The welder tilts the head of our manipulator by hand, 45 degrees each way about a level axis, and then locks it. We need the ring that holds and clamps it.

The head sits on a round neck, 110 mm in diameter, with a flange of 122 mm, 6 mm thick. The flange lies flat on a steel base disc, 156 mm in diameter and 18 mm thick. The base has four M8 threads on a 136 mm circle. The wire feed motor begins 34 mm in front of the base and hides the threads from the front, so they are reached from the side.

Take 690 N at the wire, 319 mm in front of the base's rear face and 100 mm beside the tilt axis. That gives about 210 N·m of bending at the base's front and 69 N·m of tilting torque. Slackened, the neck must turn freely, flux dust or not. Quantity: 30 a year.

Friction on the flange has to hold any angle, so the bolts' whole pull must reach the flange. The ring therefore stands 0.5 mm off the base: its lip meets the flange before its rim can touch.

With friction of 0.15 on both faces at a radius of 58 mm, holding 69 N·m takes 69 / (2 x 0.15 x 0.058) = 4.0 kN, or 1 kN from each of four M8 bolts. Bending adds about 210 / (2 x 0.109) = 960 N to each upper bolt.

- **Recess 122.4 mm, bore 110.2 mm.** Both clear the neck, so that it turns freely when slackened. The lip laps the flange by 5.9 mm.
- **Lip 7 mm thick, 12.5 mm over all.** With the 0.5 mm gap, this leaves 21 mm to the motor, enough for hexagon heads and an open spanner from the side.
- **Outside 156 mm**, flush with the base.

It is turned from a cut ring of S235, as all its working faces are round, then drilled in a jig and zinc plated.

CAD program (CadQuery, mm):

```python
"""Swivel ring. It stands 0.5 off the base, so that its bolts squeeze the neck's flange."""

import cadquery as cq

CLEAR = {4: 4.5, 5: 5.5, 6: 6.6, 8: 9, 10: 11, 12: 13.5, 16: 17.5}
SWIVEL_D = 156
SWIVEL_RING_T = 13
SWIVEL_BOLTS = (136, 4, 45)

bolt_circle_d, bolt_count, first_angle = SWIVEL_BOLTS

# Profile of (radius, place along the axis), revolved about X
ring = (
    cq.Workplane("YX")
    .polyline([
        (61.2, 0.5),
        (SWIVEL_D / 2, 0.5),
        (SWIVEL_D / 2, SWIVEL_RING_T - 1),
        (SWIVEL_D / 2 - 1, SWIVEL_RING_T),
        (55.1, SWIVEL_RING_T),
        (55.1, 6),
        (61.2, 6),
    ])
    .close()
    .revolve(360, (0, 0, 0), (0, 1, 0))
)

bolt_holes = (
    cq.Workplane("YZ")
    .polarArray(bolt_circle_d / 2, first_angle, 360, bolt_count)
    .circle(CLEAR[8] / 2)
    .extrude(SWIVEL_RING_T)
)

result = ring.cut(bolt_holes)
```
